A two-wheeled teaching car has two levels, and one piece must serve as both. 10,000 are needed a year. Positions are from the middle of the plate, x across and y to the rear, in mm.

- It lies between tyres whose inner faces are 87 apart.
- Corner posts: 2.2 mm screws pass freely at (±38.8, ±55.8).
- Drive brackets: 2.3 mm screws pass freely at x = ±14.55 and ±38.8, y = 12.1.
- Screws that must hold in the plate itself: castor (±19.4, -41.2); main board (-29.1, 41.2) and (29.1, -41.2); rangefinder (±7.3, -53.35); line sensor (±19.4, -55.8). The main board's and the line sensor's are 2.3 mm screws, the others 2.2 mm.
- Single cable plugs, 2.5 mm square, must pass through near the front, at both sides and in the middle, and near the rear.
- Pupils fasten up to 100 g of their own sensors almost anywhere with 2.2 mm screws, without drilling.

Every listed screw position falls on a 4.85 mm square grid or on a second grid in its middles, so I fill the plate with both: 690 holes. Drilling or laser-cutting them 10,000 times a year is slow; a mould forms them in one shot. ABS takes thread-forming screws.

The holes are 1.75 mm, so a 2.2 or 2.3 mm screw bites. The nearest neighbours are 3.43 mm apart, which leaves 1.7 mm of web. The four corners open to 2.4 mm and the four bracket holes to 2.6 mm, where screws must pass.

The plate is 83 x 117 x 2 mm and clears each tyre by 2 mm. Three slots at the front and two at the rear, 2.8 x 29 mm, pass the plugs. Grid holes that would come within 1 mm of a slot are left out. Under the front edge five ribbed studs, 5 mm long, carry their holes down, so a screw in a stud has 7 mm to bite in instead of 2. They stand at x = 0, ±14.55 and ±29.1; the line sensor's screws fall between them and bite in the plate's 2 mm.

The part in build123d (millimetres):

```python
"""Deck."""

import math
from build123d import *

PILOT_D, CLEAR_D, LONG_CLEAR_D = 1.75, 2.4, 2.6  # for 2.2 x 6 and 2.3 x 8 thread-forming screws
DECK_W, DECK_L, DECK_T, DECK_R = 83, 117, 2, 1.5
GRID = 4.85  # a square grid of holes, with a second one in its middles
COLUMNS, ROWS = 17, 24
CORNER_X, CORNER_Y = (COLUMNS - 1) / 2 * GRID, (ROWS - 1) / 2 * GRID
SLOT_W, SLOT_L, SLOT_END = 2.8, 29, 53.5  # a jumper plug passes
SIDE_SLOT_X, REAR_SLOT_X = 35, 4 * GRID
SLOT_WEB = 1
STUDS, STUD_PITCH, STUD_H, STUD_D = 5, 3 * GRID, 5, 4.4
STUD_RIB_W, STUD_SPAN_X, STUD_SPAN_Y = 2.2, 6.2, 5.2
MOTOR_X, LEG_X = 5.5 * GRID, 2.5 * GRID
BRACKET_Y = 2.5 * GRID
BRACKET_SCREWS = [(s * MOTOR_X + x, BRACKET_Y) for s in (1, -1) for x in (LEG_X, -LEG_X)]


def both(x, y):
    return [(x, y), (x, -y)]


def corners(x, y):
    return both(x, y) + both(-x, y)


def row(count, pitch):
    return [(k - (count - 1) / 2) * pitch for k in range(count)]


def deck_slots():
    y = SLOT_END - SLOT_L / 2
    return [(-SIDE_SLOT_X, -y), (0, -y), (SIDE_SLOT_X, -y), (-REAR_SLOT_X, y), (REAR_SLOT_X, y)]


def deck_holes():
    grid = [(x, y) for less in (0, 1) for x in row(COLUMNS - less, GRID) for y in row(ROWS - less, GRID)]
    gap = lambda x, y, u, v: math.hypot(max(abs(x - u) - SLOT_W / 2, 0), max(abs(y - v) - SLOT_L / 2, 0))
    return [(x, y) for x, y in grid if all(gap(x, y, *slot) > PILOT_D / 2 + SLOT_WEB for slot in deck_slots())]


studs = [(x, -CORNER_Y) for x in row(STUDS, STUD_PITCH)]
with BuildPart() as deck:
    with BuildSketch():
        RectangleRounded(DECK_W, DECK_L, DECK_R)
        with Locations(*deck_slots()):
            Rectangle(SLOT_W, SLOT_L, mode=Mode.SUBTRACT)
    extrude(amount=DECK_T)
    for size in ((STUD_SPAN_X, STUD_RIB_W), (STUD_RIB_W, STUD_SPAN_Y)):
        with BuildSketch():
            with Locations(*studs):
                RectangleRounded(*size, 0.8)
        extrude(amount=-STUD_H, taper=1)
    with BuildSketch():
        with Locations(*studs):
            Circle(STUD_D / 2)
    extrude(amount=-STUD_H, taper=1)
    with Locations(*deck_holes()):
        Cylinder(PILOT_D / 2, 2 * (STUD_H + DECK_T), mode=Mode.SUBTRACT)
    with Locations(*corners(CORNER_X, CORNER_Y)):
        Cylinder(CLEAR_D / 2, 4 * DECK_T, mode=Mode.SUBTRACT)  # under the screw heads
    with Locations(*BRACKET_SCREWS):
        Cylinder(LONG_CLEAR_D / 2, 4 * DECK_T, mode=Mode.SUBTRACT)  # the motor brackets' screws pass free

result = deck.part
```
